Rear half of the case of a 320 g mains bell transformer; it clips to a rail and carries everything else. Millimetres: x across, y up from the rail's centre, z forward from its face.
- Rail: 35 high, lips 1 thick. Width 36 at most.
- Cover: meets the base at z 33, and at z 23 to 25 along the middle 45 of each side. Two 2.5 x 10 tapping screws at (0, ±25.5), heads seated at z 37.
- Core: 16.5 x 40, back at z 6, under it a 3 thick pad to be squeezed 0.5. Coil 31.2 wide.
- Terminals: x ±4.35 and ±13.05 at y 33.7; x ±4.35 (mains) at y -33.7. Cage 6.5 x 5, travel 3.9, with an apron 2.8 wide that reaches 3.9 outward from the screw; contact plate 4.3 wide, seated at z 19.2, with a neck 3 wide that runs inward to a solder leg at y ±27.6; wire space 4 below it.
- Latch slider: flanges 13.6, spine 8.4, 5 deep, travel 2.6, barbs at y -40, a screwdriver eye 5.4 wide at the lower end; spring 3 x 14, from y -19.5 to -33.5, 12 N at full travel.
- Flame-retardant; 100,000 a year.

Terminals, latch and core all need pockets, so I mould the base in PC-ABS V0. Slides form the wire mouths and hooks.

Two hooks, 8 mm wide, reach 1.5 mm over the upper lip. The recess is 35.4 mm and the rail's slot 1.2 mm, which leaves 0.2 mm for the lip.

Each terminal pocket is 7.1 x 5.7 mm, so its walls stop the cage from turning. Ledges carry the contact plate, and a rib stops the open cage. The mouths flare outward to take in the wire's insulation.

Two cradles at y ±14 press into the pad; their floors at z 3.5 give the 0.5 mm squeeze. The screw bosses taper from 6 to 5.4 mm across and have 2.1 mm pilots; they are cored from behind to avoid sinks.

A lip 3.5 mm high laps the joint along the sides and round the mains end. Undercut ways guide the slider, and seats raked by 15° hold its barbs.

The part in build123d (millimetres):

```python
"""Base."""

from math import radians, tan
from build123d import *

width, height, shoulder = 35.6, 80, 44
nose_height = 45
corner_r = 0.8
edge_r = 0.4
wall, rib, thin_wall, draft, play = 1.5, 1.3, 1, 0.5, 0.15
seam = 33
groove_w, groove_depth, groove_pitch, groove_sag = 2, 0.3, 3.9, 2.4
groove_count, short_grooves = 6, 2
cheek = seam - short_grooves * groove_pitch  # the cover's cheeks end on the first long groove
cover_back = cheek - groove_sag
cheek_lean = 0.4
base_wall, lap, lap_gap, skirt, lip_end = 2, 3.5, 0.05, 0.9, 27
case_screw_y = 25.5
screw_seat = 37
boss_d = 6
boss_neck = 4
boss_core_d = 3.8
pilot_d = 2.1
pilot_l = 6.5
boss_top = screw_seat - wall
slope = tan(radians(draft))
recess, rail_slot = 35.4, 1.2
pad_y, pad_depth, pad_end_depth = 20.4, 5.2, 3
hook_reach, hook_tip, hook_lead, hook_root_y = 1.5, 3, 0.6, 18.9
hook_l, pad_pocket_w, upper_pocket_l, lower_pocket_l = 8, 7.6, 18.8, 17.6
relief_l, relief_depth = 4.1, 1.1
heel_h, heel_front, nick = 2, 0.7, 1
slider_w = 13.6
spine_w = 8.4
flange_back = 1.5
slider_travel = 2.6
head_y = -20
barb_rake = 15
barb_seat_w = 1.4
barb_slope = tan(radians(barb_rake))
barb_y = -height / 2 - 2 * play * barb_slope
eye_w = 5.4
eye_lead = 1.3
eye_lead_l = 10
spring_l = 14
spring_top = -19.5
post_w, post_l, post_h = 1.6, 2.4, 3.2
runner_w, runner_h = 6.4, 0.35
terminal_pitch, terminal_y = 8.7, 33.7
cage_t = 0.91
apron_w = 2.8
strip = 1.21
tongue_z = 20.4
tongue_w = 4.3
leg_w = 3
leg_y = 27.6
mouth, mouth_wall, mouth_flare = 4, 2, 6
pocket_w, pocket_l = 7.1, 5.7
room_y = terminal_y - pocket_l / 2 - rib
ledge = tongue_z - strip
leg_back = leg_y - terminal_y
core_z = 30
core_w = 48
stack = 16.5
yoke = core_w / 6
window_h = core_w / 2
core_h = window_h + 2 * yoke
cradle_y = 14
cradle_h = 5
coil_room_w = 31.9
cushion_t = 3
cushion_squeeze = 0.5
case_screws = [(0, case_screw_y), (0, -case_screw_y)]
terminals = {  # net: x, and the upper or lower row
    "0V": (-1.5 * terminal_pitch, 1), "8V": (-0.5 * terminal_pitch, 1),
    "12V": (0.5 * terminal_pitch, 1), "24V": (1.5 * terminal_pitch, 1),
    "N": (-0.5 * terminal_pitch, -1), "L": (0.5 * terminal_pitch, -1)}
terminal_places = [Location((x, row * terminal_y, 0), (0, 0, 90 - 90 * row)) for x, row in terminals.values()]


def level(z):
    return Plane.XY.offset(z)


def before_seam(gap=0.0, rim=seam):
    """All that lies in front of the joint between base and cover."""
    y = nose_height / 2 + gap
    with BuildPart() as space:
        with BuildSketch(Plane.YZ):
            with BuildLine():
                arc = ThreePointArc((cheek_lean - y, cheek - gap), (0, cover_back - gap), (y - cheek_lean, cheek - gap))
                Polyline(arc @ 1, (y, rim), (height, rim), (height, 2 * height),
                         (-height, 2 * height), (-height, rim), (-y, rim), arc @ 0)
            make_face()
        extrude(amount=height, both=True)
    return space.part


def seam_lip(gap=0.0):
    """The base's lip, which laps the joint along both sides and round the mains end; with a gap, its rebate.
    The cover has no rebate at the bell end, and so goes on one way only"""
    foot = cover_back - 2 * play
    outer, inner = skirt + lap_gap - min(gap, lap_gap), base_wall + slope * (seam - foot) + gap
    with BuildPart() as lip:
        with BuildSketch(level(foot)):
            Rectangle(width - 2 * outer, height - 2 * outer)
            Rectangle(width - 2 * inner, height - 2 * inner, mode=Mode.SUBTRACT)
            with Locations((0, lip_end + gap)):
                Rectangle(width, height, align=(Align.CENTER, Align.MIN), mode=Mode.SUBTRACT)
        extrude(amount=shoulder - cover_back, taper=draft)
        add(before_seam(-lap - gap, seam + lap + gap), mode=Mode.SUBTRACT)
    return lip.part


def side_grooves():
    """The grooves of the right side: four bow round the cover's cheek, two stop at it."""
    y = nose_height / 2 + play - cheek_lean
    with BuildPart() as grooves:
        with BuildSketch(Plane.YZ.offset(width / 2 - groove_depth)):
            for k in range(groove_count):
                front = seam - k * groove_pitch
                back = front - groove_w
                with BuildLine():
                    for z in (front, back):
                        ThreePointArc((-y, z), (0, z - groove_sag), (y, z))
                    for s in (-1, 1):
                        Polyline((s * y, front), (s * height, front), (s * height, back), (s * y, back))
                make_face()
        extrude(amount=wall)
    return grooves.part


def slider_ways():
    """The two undercut ways in which the slider's flanges run, each with a raked seat for its barb"""
    way_w, way_h = (slider_w - runner_w) / 2 + 2 * play, runner_h + flange_back + 2 * play
    with BuildPart() as ways:
        with BuildSketch(Plane.XZ.offset(height / 2)), Locations((0, runner_h)), GridLocations(runner_w + way_w, 0, 2, 1):
            Rectangle(way_w, way_h, align=(Align.CENTER, Align.MAX))
        extrude(amount=slider_travel - head_y - height / 2 - play, taper=draft)
        with BuildSketch(level(runner_h)):
            with Locations((slider_w / 2, barb_y)):
                Polygon((0, 0), (barb_seat_w, 0), (barb_seat_w, barb_seat_w * barb_slope), align=None)
            mirror(about=Plane.YZ)
        extrude(amount=-way_h)
    return ways.part


def base_room():
    """The transformer's room; it runs down beside the mains terminals"""
    with BuildPart() as room:
        with BuildSketch(level(seam)):
            with Locations((0, room_y)):
                Rectangle(width - 2 * base_wall, room_y + height / 2 - base_wall, align=(Align.CENTER, Align.MAX))
            with Locations((0, -height / 2)):
                Rectangle(terminal_pitch + pocket_w + 2 * rib, height - 2 * room_y, mode=Mode.SUBTRACT)
        extrude(amount=wall - seam, taper=draft)
        fillet(room.edges().group_by(Axis.Z)[0], edge_r)
        # the side walls are eased beside the bobbin
        with BuildSketch(level(seam)):
            Rectangle(coil_room_w, 2 * (cradle_y - rib))
        extrude(amount=2 * wall - seam, taper=draft)
    return room.part


def terminal_pocket():
    """The room for one terminal, about its screw"""
    end = height / 2 - terminal_y - mouth_wall
    with BuildPart() as pocket:
        with BuildSketch(level(seam)):
            Rectangle(pocket_w, pocket_l)
        with BuildSketch(level(seam)):
            Rectangle(apron_w + 5 * play, end, align=(Align.CENTER, Align.MIN))
        extrude(amount=wall - seam, taper=draft)
        # seats for the tongue's tip and neck
        with BuildSketch(level(seam)):
            Rectangle(tongue_w + 4 * play, end, align=(Align.CENTER, Align.MIN))
        with BuildSketch(level(seam)):
            Rectangle(leg_w + 4 * play, -leg_back, align=(Align.CENTER, Align.MAX))
        extrude(amount=ledge - seam, taper=draft)
        # the rib on which the open cage stops
        with BuildSketch(level(wall)):
            Rectangle(terminal_pitch, rib)
        extrude(amount=ledge - mouth - cage_t - wall, taper=draft, mode=Mode.SUBTRACT)
    return pocket.part


def wire_mouths():
    """The funnels in the end walls, which take in the wires' insulation"""
    depth = mouth_wall + 2 * play
    size = mouth + 2 * depth * tan(radians(mouth_flare))
    with BuildPart() as mouths:
        for x, row in terminals.values():
            with BuildSketch(Plane((x, row * height / 2, ledge - mouth / 2), x_dir=(1, 0, 0), z_dir=(0, -row, 0))):
                Rectangle(size, size)
        extrude(amount=depth, taper=mouth_flare)
    return mouths.part


edge, end, side = recess / 2, height / 2, width / 2 - wall
hook_y, core_back = edge - hook_reach, core_z - core_w / 2
with BuildPart() as base:
    # side outline with the rail recess
    with BuildSketch(Plane.YZ):
        Polygon((end, seam), (-end, seam), (-end, -pad_end_depth), (-pad_y, -pad_depth), (-edge, -rail_slot), (-edge, 0),
                (edge, 0), (edge, -hook_tip), (hook_root_y, -pad_depth), (end, -pad_end_depth), align=None)
    extrude(amount=width / 2, both=True)
    fillet(base.edges().filter_by(Axis.Z).group_by(SortBy.LENGTH)[-1], corner_r)
    # at each side a hook for the rail's upper lip, and a heel
    with BuildSketch(Plane.YZ.offset(-width / 2), Plane.YZ.offset(width / 2 - hook_l)):
        Polygon((edge, -rail_slot), (hook_y + hook_lead, -rail_slot), (hook_y, -rail_slot - hook_lead),
                (hook_y, -hook_tip), (hook_root_y, -pad_depth), align=None)
        with Locations((0, -heel_front)), Locations((-end, 0)):
            RectangleRounded(2 * heel_h, pad_end_depth - heel_front, edge_r, align=(Align.CENTER, Align.MAX))
    extrude(amount=hook_l)
    # the sides: room for the cover's cheeks, grooves, and two shallow notches
    add(before_seam(play), mode=Mode.SUBTRACT)
    with PolarLocations(0, 2):
        add(side_grooves(), mode=Mode.SUBTRACT)
    with Locations((0, relief_l / 2 - edge, relief_depth / 2)), GridLocations(width, 0, 2, 1):
        Box(2 * corner_r, relief_l, relief_depth, mode=Mode.SUBTRACT)
    with Locations((0, -end, nick / 2 - heel_front)), GridLocations(width, 0, 2, 1):
        Box(2 * corner_r, 2 * nick, nick, mode=Mode.SUBTRACT)
    add(seam_lip())
    add(base_room(), mode=Mode.SUBTRACT)
    with Locations(terminal_places):
        add(terminal_pocket(), mode=Mode.SUBTRACT)
    add(wire_mouths(), mode=Mode.SUBTRACT)
    # the wall between line and neutral runs on into the cover
    with BuildSketch(level(seam)), Locations((0, wall - end)):
        Rectangle(thin_wall, end - wall - room_y, align=(Align.CENTER, Align.MIN))
    extrude(amount=lap, taper=draft)
    # screw bosses, with webs that locate the core lengthwise, and the core's cradles
    with BuildSketch(level(wall)), PolarLocations(case_screw_y, 2, 90):
        Circle(boss_d / 2)
    extrude(amount=boss_top - wall, taper=draft)
    with BuildSketch(level(wall)), PolarLocations(case_screw_y, 2, 90):
        Rectangle(room_y + rib / 2 - case_screw_y, boss_neck, align=(Align.MIN, Align.CENTER))
    extrude(amount=seam - wall, taper=draft)
    with BuildSketch(level(wall)), PolarLocations(core_h / 2 + play, 2, 90):
        Rectangle(boss_d / 2, rib, align=(Align.MIN, Align.CENTER))
    extrude(amount=ledge - wall, taper=draft)
    with BuildSketch(level(wall)), GridLocations(0, 2 * cradle_y, 1, 2):
        Rectangle(2 * side, rib)
    extrude(amount=core_back + cradle_h - wall, taper=draft)
    with BuildSketch(level(core_back + cradle_h)):
        Rectangle(stack + 3 * play, core_h)
    extrude(amount=cushion_squeeze - cushion_t - cradle_h, taper=2 * draft, mode=Mode.SUBTRACT)
    # pilot holes, and the bosses cored from behind
    with BuildSketch(level(boss_top)), Locations(case_screws):
        Circle(pilot_d / 2)
    extrude(amount=-pilot_l, taper=draft, mode=Mode.SUBTRACT)
    with BuildSketch(), Locations(case_screws):
        Circle(boss_core_d / 2)
    extrude(amount=boss_top - pilot_l, taper=draft, mode=Mode.SUBTRACT)
    # from behind: pockets in the pads, the slider's channel and the spring's post
    with BuildSketch(level(-pad_depth)):
        with Locations((0, end - wall)):
            Rectangle(2 * side, upper_pocket_l, align=(Align.CENTER, Align.MAX))
            with GridLocations(2 * (side - pad_pocket_w) - rib, 0, 2, 1):
                Rectangle(rib, height, mode=Mode.SUBTRACT)
        with Locations((0, wall - end)), GridLocations(2 * side - pad_pocket_w, 0, 2, 1):
            Rectangle(pad_pocket_w, lower_pocket_l, align=(Align.CENTER, Align.MIN))
        Rectangle(spine_w + 3 * play, height, align=(Align.CENTER, Align.MAX))
        Rectangle(slider_w + 3 * play, slider_travel - head_y, align=(Align.CENTER, Align.MAX))
    extrude(amount=pad_depth, taper=draft, mode=Mode.SUBTRACT)
    add(slider_ways(), mode=Mode.SUBTRACT)
    with BuildSketch(), Locations((0, spring_top - spring_l - post_l / 2)):
        Rectangle(post_w, post_l)
    extrude(amount=-post_h, taper=draft)
    # a ramp leads the screwdriver into the slider's eye
    with BuildSketch(Plane.YZ):
        Polygon((-end, 0), (eye_lead - end, 0), (-end, eye_lead_l), align=None)
    extrude(amount=eye_w / 2 - play, both=True, mode=Mode.SUBTRACT)

result = base.part
```
